A hip drive's fixed outer gear surrounds three planets of module 1 with 36 teeth and a profile shift of -0.3, which run round a 12-tooth sun on a 24 mm radius and must give 8:1. It sits in a 100 mm housing bore on a spring plate, above which the planets' faces span 0.9 to 8.9 mm; six M3 screws come up through the plate on a 93 mm circle, with one 3 mm dowel on the same circle midway between two of them, and a bearing ring of 76 mm diameter lifts the plate's inner part by 0.16 mm, for which it needs freedom out to 89 mm. The gear holds back 37 N·m at peak; 100 are made a year.

For 8:1 with a fixed ring, the ring needs 12 × (8 - 1) = 84 teeth. The teeth go right through, so they can be shaped in a turned blank; for 100 a year a broach of this size would not pay. Planet and ring curve the same way, which makes their contact milder than the sun's, so 42CrMo4 serves without a hard case.

The ring is 8.9 mm thick and ends level with the planets. Outside it measures 99.9 mm, to slip into the bore, which leaves 7 mm behind the tooth roots. The M3 threads fit in that wall with about 2 mm on either side.

Peak torque puts 37 / 0.0465 = 800 N on the screw circle, shared by six clamped screws; the dowel clocks the ring. A recess 0.3 mm deep and 89 mm across underneath lets the spring plate bend.

CAD program (build123d, mm):

```python
"""Hip ring gear. z = 0 lies 10.5 mm above the spring plate, and 1.6 mm above the gear's upper face."""

from math import acos, cos, degrees, pi, radians, sin, tan
from build123d import *

MODULE = 1
SHIFT = 0.3
BACKLASH = 0.08
GEAR_Z = (-9.6, -1.6)
DOWEL = (3, 10)
HIP = dict(sun=12, ring=84, ring_d=100, ring_w=8.9, ring_screws=93, shaft=10, bearing=(10, 19, 5), nose=12.8, hub=18, lip=16.5, boss=24, plate=100)
PILOT_PLAY = 0.1
CLAMP_FREE = (89, 0.3)
PITCH = {3: 0.5, 4: 0.7, 5: 0.8, 6: 1, 8: 1.25, 10: 1.5}
DOWN = (0, 0, -1)


def polar(r, angle):
    return r * cos(radians(angle)), r * sin(radians(angle))


def circle_of(d, count, first=0):
    return [polar(d / 2, first + 360 * k / count) for k in range(count)]


def chamfered(points):
    """Corners given as (r, z) or (r, z, chamfer), as plain points."""
    out = []
    for before, point, after in zip(points[-1:] + points[:-1], points, points[1:] + points[:1]):
        at = Vector(point[:2])
        out += [at + (Vector(p[:2]) - at).normalized() * point[2] for p in (before, after)] if point[2:] else [at]
    return [(round(p.X, 4), round(p.Y, 4)) for p in out]


def section(points):
    """Half the section of a round piece."""
    return Plane.XZ * Face(Wire.make_polygon(chamfered(points)))


def hole(at, along, d, depth, **more):
    """A through hole unless blind=True; more: tap, pitch, ream, countersink."""
    return dict(at=tuple(at), along=tuple(along), d=d, depth=depth, **more)


def tapped(at, along, m, depth, pitch=None, **more):
    pitch = pitch or PITCH[m]
    return hole(at, along, round(m - pitch + 0.01, 1), depth, tap=m, pitch=pitch, **more)


def drilled_depth(h):
    """How deep the drill's full diameter goes in a blind hole."""
    return h["depth"] + (2 * h["pitch"] if "tap" in h else 0.8 if "ream" in h else 0)


def cutters(holes):
    """What a list of holes takes away."""
    out = []
    for h in holes:
        r, core, sunk = h.get("tap", h.get("ream", h["d"])) / 2, h["d"] / 2, h.get("countersink", 0) / 2
        points = [(0, 0), (sunk, 0), (r, sunk - r)] if sunk else [(0, 0), (r, 0)]
        points += [(r, h["depth"])]
        if h.get("blind"):
            end = drilled_depth(h)
            points += [(core, h["depth"]), (core, end)] * (core < r) + [(0, end + 0.6 * core)]
        else:
            points += [(0, h["depth"])]
        out.append(Plane(h["at"], z_dir=h["along"]) * Solid.revolve(section(points), 360, Axis.Z))
    return out


def tooth_outline(teeth, shift, backlash, tip=1.0, root=1.25):
    """Involute teeth of 20 degrees, the first on +x; each flank is one arc."""
    pressure = radians(20)
    base, outer, inner = (MODULE * r for r in (teeth / 2 * cos(pressure), teeth / 2 + shift + tip, teeth / 2 + shift - root))
    start = max(base, inner)

    def half(r):
        roll = acos(base / r)
        return degrees((pi / 2 + 2 * shift * tan(pressure) - backlash / MODULE) / teeth + tan(pressure) - pressure - tan(roll) + roll)

    edges = []
    for k in range(teeth):
        middle = 360 * k / teeth
        for way in (-1, 1):
            edges.append(Edge.make_three_point_arc(*(polar(r, middle + way * half(r)) for r in (start, 0.6 * start + 0.4 * outer, outer))))
            if inner < start:
                edges.append(Edge.make_line(*(polar(r, middle + way * half(start)) for r in (inner, start))))
        edges.append(Edge.make_line(polar(outer, middle - half(outer)), polar(outer, middle + half(outer))))
        edges.append(Edge.make_line(polar(inner, middle + half(start)), polar(inner, middle + 360 / teeth - half(start))))
    return Face(Wire(edges))


def ring_spaces(stage):
    return Rot(0, 0, 180 / stage["ring"]) * tooth_outline(stage["ring"], -SHIFT, -BACKLASH, 1.25, 0.8)


def ring_profile(stage):
    bore, outside, low = MODULE * (stage["ring"] / 2 - SHIFT - 1), (stage["ring_d"] - PILOT_PLAY) / 2, GEAR_Z[1] - stage["ring_w"]
    recess, lift = CLAMP_FREE[0] / 2, low + CLAMP_FREE[1]
    under = [(bore, lift), (recess, lift), (recess, low)] if stage is HIP else [(bore, low)]
    return under + [(outside, low, 0.4), (outside, GEAR_Z[1], 0.4), (bore, GEAR_Z[1])]


def dowel_hole(circle, z, depth):
    """For the dowel that clocks the ring gear in its housing."""
    return hole((-circle / 2, 0, z), DOWN, DOWEL[0] + 0.1, depth)


def ring_holes(stage):
    return [tapped((*at, GEAR_Z[1]), DOWN, 3, stage["ring_w"]) for at in circle_of(stage["ring_screws"], 6, 30)] + [dowel_hole(stage["ring_screws"], GEAR_Z[1], stage["ring_w"])]


stage = HIP

with BuildPart() as ring:
    revolve(section(ring_profile(stage)), Axis.Z)
    extrude(ring_spaces(stage), 2 * stage["ring_w"], both=True, mode=Mode.SUBTRACT)
    add(cutters(ring_holes(stage)), mode=Mode.SUBTRACT)

result = ring.part
```
